Inside a portable instrument's welded aluminium box, a lead-acid battery has to stay put on rough roads and still come out through a side window.

- Battery: 65 deep, 151 long, 94 mm high, 2.5 kg. It slides in and out level, along its 65 mm depth.
- The battery's outer side lies at depth 0, facing the window. Other parts hold it from above and from the window's side.
- Two aluminium bearers, 20 mm wide and 66 mm long, run in the depth direction, 50 mm either side of the middle. This part is welded to them.
- Circuit boards' plugs begin 72 mm from depth 0. Fingers reach them over the back edge with the battery out, so that edge must stay under 20 mm high.
- Jolts of 3 g.
- Painted with the box. 30 a year.

The battery leaves sideways, so the tray has lips on three sides and none toward the window. It is laser cut from 1.5 mm 5052 sheet and folded. This alloy takes tight bends and welds to the bearers.

Between the lips there is 153 mm for the 151 mm battery, and 66 mm of depth for its 65. One millimetre each way lets it slide without hunting for its place. The back lip's outer face is at 67.5 mm, 4.5 mm short of the plugs.

The lips rise to 12 mm above the tray's underside. That catches the battery's foot, and fingers still pass over the back. A 3 g jolt pushes with 2.5 x 9.81 x 3 = 74 N, spread along a whole lip. The lips stop short of the two back corners, so each bend is straight and free of its neighbour.

CAD program (CadQuery, mm):

```python
"""Battery tray. Open toward the window; x = 0 lies under the battery's outer side."""

import cadquery as cq

SHEET, BEND_R = 1.5, 1.5
BEND_OUT = SHEET + BEND_R
BATTERY_W = 65
BATTERY_L = 151
TRAY_GAP = 1
TRAY_LIP = 12


def folded(plane, start, end):
    """The section of sheet that runs from start to end and is folded up at right angles into a lip."""
    return (
        cq.Workplane(plane)
        .moveTo(start, 0)
        .lineTo(end - BEND_OUT, 0)
        .tangentArcPoint((BEND_OUT, BEND_OUT))
        .lineTo(end, TRAY_LIP)
        .lineTo(end - SHEET, TRAY_LIP)
        .lineTo(end - SHEET, BEND_OUT)
        .tangentArcPoint((-BEND_R, -BEND_R))
        .lineTo(start, SHEET)
        .close()
    )


x, y = BATTERY_W + TRAY_GAP + SHEET, BATTERY_L / 2 + TRAY_GAP + SHEET
tray = (
    folded("YZ", 0, y)
    .extrude(x - BEND_OUT)
    .mirror("XZ", union=True)
    .union(folded("XZ", x - 10, x).extrude(y - BEND_OUT, both=True))
)

result = tray
```
